- Gives a screwed fitting a sound thread and a flat sealing face on thin sheet.
- Used four times on a diesel tank's lid (two standpipes, level sender, breather elbow) and once on a silencer's end plate, for the condensate plug.
- Both sheets are 3 mm mild steel with a 24 mm hole. The boss stands on the outside, on the hole's axis.
- All fittings have an M18 x 1.5 thread, 12 mm long, and a hexagon 24 mm across flats that seals on the face. The sender's 14 mm stem passes through.
- On the silencer, lagging leaves a hole 50 mm across. Its surface is 26.5 mm above the plate, and the plug's head, 10 mm high, should not stand out of it.
- Tightening: 100 N on a 250 mm spanner, 25 N m.
- Diesel inside the tank; heat and acid water in the silencer.
- 1,000 a year.

The 3 mm sheet alone would give the fittings 3 / 1.5 = 2 turns of thread. The boss is 16 mm high, so their 12 mm engage fully with 8 turns, and the 4 mm nearest the weld stay unused. On the silencer, 16 mm plus the plug's 10 mm head makes 26 mm, just inside the lagging.

The outside diameter is 40 mm. That leaves a land 8 mm wide on the sheet round the 24 mm hole, and keeps the weld 11 mm from the thread. The spanner's 25 N m becomes 25 / 0.020 = 1,250 N round a weld 126 mm long, or 10 N/mm.

S235 welds readily to both sheets. The boss is turned from bar, tapped and parted off in one chucking. The sealing face is therefore square to the thread, and the rougher parted face goes down onto the weld. The upper rim has a 1 mm chamfer.

CAD program (CadQuery, mm):

```python
"""Tank boss."""

import cadquery as cq

LEAD_IN = 1
BOSS_D = 40
BOSS_H = 16
BOSS_THREAD = 18

boss = (
    cq.Workplane("XY")
    .circle(BOSS_D / 2)
    .extrude(BOSS_H)
    .faces(">Z")
    .edges()
    .chamfer(LEAD_IN)
    .faces(">Z")
    .workplane(origin=(0, 0, 0))
    .hole(BOSS_THREAD)
)

result = boss
```
